Each side of a mixing deck has an upright that guides and locks a sliding clamp rod. Heights are from the deck's surface, on the upright's own axis.

The rod is 12.7 mm in diameter and runs level, left to right, with its axis at 88.5 mm. It slides freely until locked. A bought hand lever locks it from above: its M6 stud is 21 mm long and presses on a flat 5.65 mm above the rod's axis, with about 2,500 N. The lever's hub then sits at 115 mm and needs to swing.

Below, deck and base together are 10.4 mm thick with an 11 mm hole on the axis, open to a screw from underneath. The base's edge is 13 mm away, and nothing should overhang it.

The operator pushes the rod with up to 60 N. Paint and solvent are wiped off daily. 800 a year.

A plain round bar is easy to wipe and quick to turn, and 304 needs no coating for solvent to attack. The diameter is 25.4 mm, just inside the base's edge. It leaves 6.2 mm of wall on each side of the 13 mm cross bore, which gives the rod 0.3 mm of play.

The lever's stud pushes the rod down and the top of the post up. The metal beside the bore, 190 mm², takes that 2,500 N at 13 MPa. The 60 N push is slight: 60 × 88.5 = 5.3 N m, or 3.4 MPa at the foot.

At 103.5 mm high, the post has 8.5 mm of M6 thread above the bore and still stops 11.5 mm short of the lever's hub. An M10 thread 18 mm deep in the foot takes one screw from below, so nothing shows on the deck. Both ends have 0.8 mm chamfers.

The part in FreeCAD (millimetres):

```python
"""Post."""

import FreeCAD as App
import Part
from FreeCAD import Vector

PITCH = {4: 0.7, 5: 0.8, 6: 1, 8: 1.25, 10: 1.5, 16: 1.5}
CORE = {4: 3.3, 5: 4.2, 6: 5, 8: 6.8, 10: 8.5}
POST_D = 25.4
POST_H = 103.5
POST_BORE = 13
POST_BORE_Z = 88.5
POST_TAP = 18


def drilled(d, depth):
    """The room of a blind drilled hole below z = 0."""
    tip = 0.3 * d
    bore = Part.makeCylinder(d / 2, depth, Vector(0, 0, -depth))
    return bore.fuse(Part.makeCone(0, d / 2, tip, Vector(0, 0, -depth - tip)))


def tapped(m, depth):
    """The room of a blind tapped hole below z = 0."""
    thread = Part.makeCylinder(m / 2, depth, Vector(0, 0, -depth))
    return thread.fuse(drilled(CORE[m], depth + 3 * PITCH[m])).removeSplitter()


post = Part.makeCylinder(POST_D / 2, POST_H)
post = post.makeChamfer(0.8, [e for e in post.Edges if isinstance(e.Curve, Part.Circle)])
post = post.cut(tapped(10, POST_TAP).rotated(Vector(0, 0, 0), Vector(1, 0, 0), 180))
post = post.cut(Part.makeCylinder(3, POST_H - POST_BORE_Z, Vector(0, 0, POST_BORE_Z)))
post = post.cut(
    Part.makeCylinder(POST_BORE / 2, 2 * POST_D, Vector(-POST_D, 0, POST_BORE_Z), Vector(1, 0, 0))
)

result = post.removeSplitter()
Part.show(result)
```
